Inside a motor's terminal box, three supply leads meet three motor leads. The block carries these joints and keeps them apart.

- Terminals: three M5 studs with hexagon heads, 8 across flats and 3.5 high, put in from below. A thin nut fastens each stud to the block; the ring terminals lie on this nut, under a washer, a spring washer and a second nut. Nuts are tightened from above with one spanner.
- Ring terminals: 9.5 wide, under 10 mm washers.
- Mounting: a flat plastic floor, two M5 screws 60 apart, in line with the studs and centred on them. The screws also hold the box.
- Supply: 200 V class; 19 A continuous, 28 A for 15 minutes.
- The joints run warm for years and must not work loose.
- 3,000 a year.

Clamped joints that run warm must not rest on plastic, since even a hard one creeps a little. So the ring terminals are gripped between two nuts, metal on metal, and the spring washer keeps up the force. The body only has to hold the studs. Bakelite, a thermoset, does not soften, so I press the block from a weighed charge in a hot mould. All its sides taper by 1° to leave it.

The studs stand 15.5 apart, which leaves 5.5 between washers. Four barriers, 17 high and 2.2 thick at the top, separate the terminals and rise 7 above the deck. They leave about 13 between them, which is tight for a spanner on an 8 mm nut: a socket, about 12 across, goes in with 0.5 to spare on each side, but an open spanner can't get down to the thin nut.

Each stud's head drops into a hexagon pocket from below, 8.5 across at its mouth, so it cannot turn while the nut is tightened. The pocket is 7 deep, which hides the head well above the floor and leaves a 3 mm deck to clamp on.

The body is 18 wide. Rounded ears, 4 thick, reach out to the two mounting screws.

CAD program (CadQuery, mm):

```python
"""Terminal block."""

import math
import cadquery as cq

BOX_SCREW_Y = 30
BOX_HOLE = 5.5
BLOCK_W, BLOCK_H, BLOCK_DECK, POLE_PITCH, BARRIER_T, BARRIER_H = 18, 10, 3, 15.5, 2.2, 17
BLOCK_EAR_T, STUD_HOLE, STUD_AF = 4, 5.3, 8.3
POLE_Y = [-POLE_PITCH, 0, POLE_PITCH]


def tan(degrees):
    return math.tan(math.radians(degrees))


def block_outside():
    return (
        cq.Workplane("XY")
        .slot2D(2 * BOX_SCREW_Y + BLOCK_W, BLOCK_W, 90)
        .extrude(BLOCK_EAR_T, taper=1)
        .pushPoints([(0, 0)])
        .rect(BLOCK_W, 3 * POLE_PITCH)
        .extrude(BLOCK_H, taper=1)
        .rarray(1, POLE_PITCH, 1, 4)
        .rect(BLOCK_W, BARRIER_T + 2 * BARRIER_H * tan(1))
        .extrude(BARRIER_H, taper=1)
    )


block = (
    block_outside()
    .pushPoints([(0, y) for y in POLE_Y])
    .polygon(6, (STUD_AF + 0.2) / math.cos(math.radians(30)))
    .cutBlind(BLOCK_H - BLOCK_DECK, taper=1)  # pockets that keep the studs from turning
    .pushPoints([(0, y) for y in POLE_Y])
    .circle(STUD_HOLE / 2)
    .cutBlind(BARRIER_H)
    .pushPoints([(0, BOX_SCREW_Y), (0, -BOX_SCREW_Y)])
    .circle(BOX_HOLE / 2 + BLOCK_EAR_T * tan(1))
    .cutBlind(BLOCK_EAR_T, taper=1)
)

result = block
```
